A robot fox needs a pale, padded muzzle on its orange face. Datum: a point on the centre line of the face, with heights measured along its surface.

- Face: flat over an area 84 mm wide, from 21 mm below the datum to 26 mm above it. The part's edge must lie flat there all round, so that it can be stitched through.
- Nose: a thin patch, 33 × 15 mm, centred 4 mm below the datum. It needs a flat seat at the front.
- Eyes: they begin 42 mm either side of centre, from 12 mm above the datum.
- Inside: loose soft filling, which the part must enclose.
- In front: 29 mm to the line of the robot's bumper; stay well behind it.
- Poked and stroked by children.
- Ten a year.

The part has to be a dome and a flat seam at once. I block 1.5 mm off-white felt over a form with a dome on a flat step; the step leaves the border for the needle. Felt keeps the shape, and its cut edge does not fray.

The outline uses the whole flat of the face, 84 × 47 mm, and narrows toward the top, away from the eyes. The dome's inner edge starts about 5 mm inside it and runs out in a 2 mm fillet, so the felt turns without a crease. The border's outer edge is bevelled to half its thickness.

The inside rises 7 mm, which makes 8.5 mm with the felt and stays far behind the bumper. At the front it ends in a flat oval, 34 × 16 mm inside, so the nose patch lies on a level seat.

The model, in CadQuery:

```python
"""Muzzle.

x runs across the face from its centre line and y up along its surface, with the datum at y = 180. The face's surface is z = 0, and the dome rises toward +z.
"""

import math
import cadquery as cq

RING_STEP = 5
MUZZLE = [(0, 159), (20, 160), (36, 163), (42, 174), (36, 190), (21, 202), (0, 206)]
MUZZLE_Z, MUZZLE_BORDER, MUZZLE_RISE, MUZZLE_FELT, MUZZLE_FOOT = 180, 5, 7, 1.5, 2
NOSE, NOSE_Z = (33, 15), 176


def loop(points):
    """A smooth closed outline, anticlockwise from the middle of its lower side."""
    return cq.Edge.makeSpline([cq.Vector(*p) for p in [*points, points[0]]], [cq.Vector(1, 0, 0)] * 2, scale=False)


def mirrored(half):
    return loop([*half, *[(-x, y) for x, y in half[-2:0:-1]]])


def oval(size, x, y, fullness=2.0):
    turns = [math.radians(a) for a in range(-90, 270, 5)]
    radii = [(abs(math.cos(t)) ** fullness + abs(math.sin(t)) ** fullness) ** (-1 / fullness) / 2 for t in turns]
    return loop([(x + size[0] * r * math.cos(t), y + size[1] * r * math.sin(t)) for t, r in zip(turns, radii)])


def contours(rim, land, rise, fullness, count, step=RING_STEP):
    """Rings from just under the rim up to the land. rise: the crown's height; fullness: 2 a round shoulder, 5 a square one."""
    edges, near = [rim.positionAt(k / count) for k in range(count)], range(-(count // 16), count // 16 + 1)
    spokes = [
        (edge, sum((edges[(k + j) % count] for j in near), cq.Vector()) * (1 / len(near)), land.positionAt(k / count))
        for k, edge in enumerate(edges)
    ]
    rings = [[edge - cq.Vector(0, 0, rise * math.radians(step)) for edge in edges]]
    for angle in range(0, 91, step):
        across, up = abs(math.cos(math.radians(angle))), math.sin(math.radians(angle))
        reach = (across**fullness + up**fullness) ** (-1 / fullness)
        out, ring = reach * across, []
        for edge, eased, middle in spokes:
            point = middle + (eased - middle) * out + (edge - eased) * out**3  # the rim's corners fade inward
            ring.append(cq.Vector(point.x, point.y, rise * reach * up))
        rings.append(ring)
    return rings


def pad(rings, wall=0.0):
    """The solid lofted through the rings, each point moved outward by wall."""
    sections = []
    for i, ring in enumerate(rings):
        points = []
        for k, point in enumerate(ring):
            climb = sum(
                ((rings[j + 1][k] - rings[j][k]).normalized() for j in (i - 1, i) if 0 <= j < len(rings) - 1),
                cq.Vector(),
            )
            if ring is rings[-1]:
                normal = cq.Vector(0, 0, 1)
            else:
                normal = (ring[(k + 1) % len(ring)] - ring[k - 1]).cross(climb).normalized()
            points.append(point + normal * wall)
        edge = cq.Edge.makeSpline(points, periodic=True, parameters=list(range(len(points) + 1)))
        sections.append(cq.Wire.assembleEdges([edge]))
    return cq.Workplane(obj=cq.Solid.makeLoft(sections))


def plate(outline, height):
    return cq.Workplane("XY").add(cq.Wire.assembleEdges([outline])).toPending().extrude(height)


def muzzle_dome(rings, outline, depth):
    """The muzzle's inner face: a dome that runs out in a fillet onto the flat outline."""
    dome = plate(outline, -depth).union(pad(rings))
    foot = dome.faces("|Z").faces("<Z[1]").val().innerWires()[0].Edges()
    return dome.newObject(foot).fillet(MUZZLE_FOOT)


muzzle_rim = [(x * (1 - MUZZLE_BORDER / MUZZLE[3][0]), MUZZLE_Z + (z - MUZZLE_Z) * 0.78) for x, z in MUZZLE]
muzzle_rings = contours(
    mirrored(muzzle_rim), oval((NOSE[0] + 1, NOSE[1] + 1), 0, NOSE_Z, 2.6), MUZZLE_RISE, 1.5, 56
)

# What is kept of a panel: all over its seam's plane
above = cq.Workplane("XY", origin=(-300, 0, 0)).box(600, 600, 100, centered=False)

result = (
    plate(mirrored(MUZZLE), MUZZLE_FELT)  # stitched border
    .faces(">Z")
    .edges()
    .chamfer(MUZZLE_FELT / 2)
    .union(pad(muzzle_rings, MUZZLE_FELT).intersect(above))
    .cut(muzzle_dome(muzzle_rings, oval((100, 70), 0, MUZZLE_Z), 5))
)
```
